- Carries stale room air, up to 75 l/s, down through another air chamber of a ventilation unit without mixing.
- Datum: top face of the lower shelf, on the tube's axis. Angles run from the front towards the right.
- Shelf hole and a guide ring above it: 125.4 mm bore, the ring 20 mm high.
- Ceiling from 217 to 218 mm; above it a collar of 125.4 mm bore, 48 mm long, which a duct fitting enters from the top.
- Foam rings of 121 mm bore lie under the shelf (−7 to −1 mm) and under the ceiling (211 to 217 mm).
- A 3.5 mm tapping screw through the ring holds the part: 14 mm up, at 35°.
- Plug-in probes for sheet up to 1.4 mm: humidity, 12 mm hole, 139 mm up at 35°; temperature, 6 mm hole, 45 mm up at 90°.
- Must come out downwards and then forwards, through 250 mm of free height.
- 4,000 a year.

Both probes clip into thin sheet, so the wall is 1 mm galvanised steel: a laser-cut blank with its three holes, rolled and seam-welded. It weighs 0.7 kg.

The outside is 124.4 mm. That leaves 0.5 mm of play in ring and collar, and presses 1.7 mm into the foam rings all round, which makes the seal.

The tube is 235 mm long. Its foot ends 8 mm below the shelf's top, just past the lower foam, and its top stands 9 mm inside the collar. About 39 mm of collar is left for the duct fitting. With 250 mm free below, the tube drops clear of the shelf and comes out forwards.

The screw's hole is a 2.6 mm pilot, because the thread has to bite here and not in the ring.

The part in CadQuery (millimetres):

```python
"""Extract tube. Comes up through the shelf into the extract collar; one screw stops it.
The origin is the middle of the cabinet's lower front edge, with x to the right, y to the rear and z up.
The brief's datum, the shelf's top face on the tube's axis, lies at (-157, 90, 290)."""

import cadquery as cq

T = 1  # sheet
BORE = 125.4
EXTRACT = (-157, 90)
TUBE_D = BORE - 1
TUBE_H = 235
TUBE_FOOT = 282
TUBE_FRONT, STOP_Z, HUMIDITY_Z = 35, 304, 429  # TUBE_FRONT: degrees from -y to screw and probe
PILOT = 2.6
PROBE_HOLE = 6


def hole(angle, z, d):
    """A cutter from the tube's axis out through one wall, angle in degrees from -y."""
    return (
        cq.Workplane("XZ")
        .center(0, z)
        .circle(d / 2)
        .extrude(TUBE_D)
        .rotate((0, 0, 0), (0, 0, 1), angle)
        .translate((*EXTRACT, 0))
    )


result = (
    cq.Workplane("XY", origin=(*EXTRACT, TUBE_FOOT))
    .circle(TUBE_D / 2)
    .circle(TUBE_D / 2 - T)
    .extrude(TUBE_H)
    .cut(hole(TUBE_FRONT, STOP_Z, PILOT))
    .cut(hole(TUBE_FRONT, HUMIDITY_Z, 12))
    .cut(hole(90, 335, PROBE_HOLE))
)
```
